Design the rod that joins piston to tool in an air cylinder with 20.4 mm of travel.

Datum: the piston's front face, distances forward. With the rod out, a bush of 5.00 mm bore lies from 6.7 to 13.2 mm, with a nitrile lip seal just behind it. The tool has an M4 thread and is locked by two nuts, each 2.4 mm thick; allow 10 mm of thread, all of it in front of the bush when the rod is in.

The piston has a pilot hole of 3.5 mm, 2.7 mm deep, then an M3 thread to 9.3 mm behind the datum. Its front face can take a shoulder.

Loads: 20 N across the tip with the rod out, and 900 N of pull through the piston joint each time the full payload lands from full speed. Air may carry condensate. The seal must survive both fitting and 5 million double strokes. Make 10,000 a year.

The seal wants a smooth, rust-free surface, so the rod is 303 stainless bar, cold-worked to a yield of at least 500 MPa for the piston joint's sake, turned at both ends, then centreless ground and polished. At 4.97 mm it has 0.03 mm of play in the bush.

From piston to tip it measures 45.2 mm. The last 12 mm are the tool end: 10.5 mm of M4, a 3.6 mm neck, and a 30° cone that leads the seal onto the full diameter. With the rod in, that cone reaches only 0.4 mm under the bush's nose.

Across the tip, 20 N gives 67 MPa at the root of the M4 thread.

The inner stub is 7.3 mm long. A 3.47 mm pilot centres the piston, the shoulder squares it, and an M3 thread 4.8 mm long holds it. Without preload the thread would carry 900 / 5.03 = 179 MPa in a landing, against a yield of about 240 MPa for annealed 303. That would be enough for a rare case, not for every stroke.

Yet every stroke at full speed and payload brings it. The stress would then swing by ±89 MPa, where a cut thread in annealed 303 lasts at about ±60 MPa, so a plain joint falls short by a third. That is why the bar is cold-worked, and why the piston is tightened to 1,200 N of preload, about 0.8 N m, with anaerobic adhesive to lock and seal the thread. The thread then feels only about a third of the swing, ±30 MPa. The other 600 N of the pull comes off the shoulder, which stays shut with 600 N left. Even with the whole pull added, the thread carries 2,100 / 5.03 = 417 MPa, within the bar's 500 MPa.

So short a joint stretches by only a few thousandths of a millimetre, and settling could eat that. The piston is therefore tightened, slackened and tightened again while the adhesive is wet, so that the faces bed in first.

The model, in CadQuery:

```python
"""Piston rod, of cold-worked 303 stainless with a yield of at least 500 MPa. The tip is at z = 0."""

import math
import cadquery as cq

STROKE = 20
OVERTRAVEL = 0.4  # keeps the stroke at 20 +1/0 with every piece at its limit
TRAVEL = STROKE + OVERTRAVEL
M3 = (3, 0.5, 2.5)
M4 = (4, 0.7, 3.3)
ROD_PLAY = 0.03
LEAD_IN = 0.3
SEAL_LEAD = 30  # angle to the axis of the cones on either side of the neck
BODY_L = 38
COVER_T = 6
SPIGOT_L = 3.2
ROD_SIZE = 5
BUSH_PROUD = 1.5
LAND = 0.8
SEAL_GROOVE_W = 1.7
GUIDE_GROOVE_W = 2.1
DISC_T = 3 * LAND + SEAL_GROOVE_W + GUIDE_GROOVE_W
BUMPER_T = (BODY_L - TRAVEL - 2 * SPIGOT_L - DISC_T) / 2
PILOT_D = 3.5
PILOT_L = 1.5
PISTON_X = SPIGOT_L + BUMPER_T  # its front face
ROD_D = ROD_SIZE - ROD_PLAY
ROD_END_L = 12  # M4 x 0.7 rod end, tip to full diameter
ROD_THREAD_L = 10.5
RUN_OUT_D = 3.6  # neck between the M4 thread and the seal's lead-in cone
TIP_CHAMFER = 0.5
STUB_L = 7.3  # M3 stub; the piston is tightened onto it twice to 0.8 N m, in wet anaerobic adhesive
TIP_X = -(COVER_T + BUSH_PROUD + STROKE + ROD_END_L)
SHOULDER_AT = PISTON_X - TIP_X
ROD_L = SHOULDER_AT + STUB_L


def tan(degrees):
    return math.tan(math.radians(degrees))


def half_section(points):
    """Sketch through (radius, z) points, to revolve about Z."""
    return cq.Workplane("XZ").polyline(points).close()


def rod_end_outline():
    """(radius, z) from the tip to the full diameter: thread, run-out, lead-in for the rod seal."""
    r, neck_r = M4[0] / 2, RUN_OUT_D / 2
    return [(r - TIP_CHAMFER, 0), (r, TIP_CHAMFER), (r, ROD_THREAD_L - (r - neck_r) / tan(SEAL_LEAD)), (neck_r, ROD_THREAD_L),
            (neck_r, ROD_END_L - (ROD_D / 2 - neck_r) / tan(SEAL_LEAD)), (ROD_D / 2, ROD_END_L)]


def rod_stub_outline():
    """(radius, distance from the inner end) along the stub: thread, pilot, shoulder."""
    r, pilot_r, pilot_at = M3[0] / 2, (PILOT_D - ROD_PLAY) / 2, STUB_L - PILOT_L
    return [(r - LEAD_IN, 0), (r, LEAD_IN), (r, pilot_at - (pilot_r - r)), (pilot_r, pilot_at), (pilot_r, STUB_L), (ROD_D / 2, STUB_L)]


rod = half_section(
    [(0, 0), *rod_end_outline(), *[(r, ROD_L - s) for r, s in rod_stub_outline()[::-1]], (0, ROD_L)]
).revolve(360, (0, 0, 0), (0, 1, 0))

result = rod
```
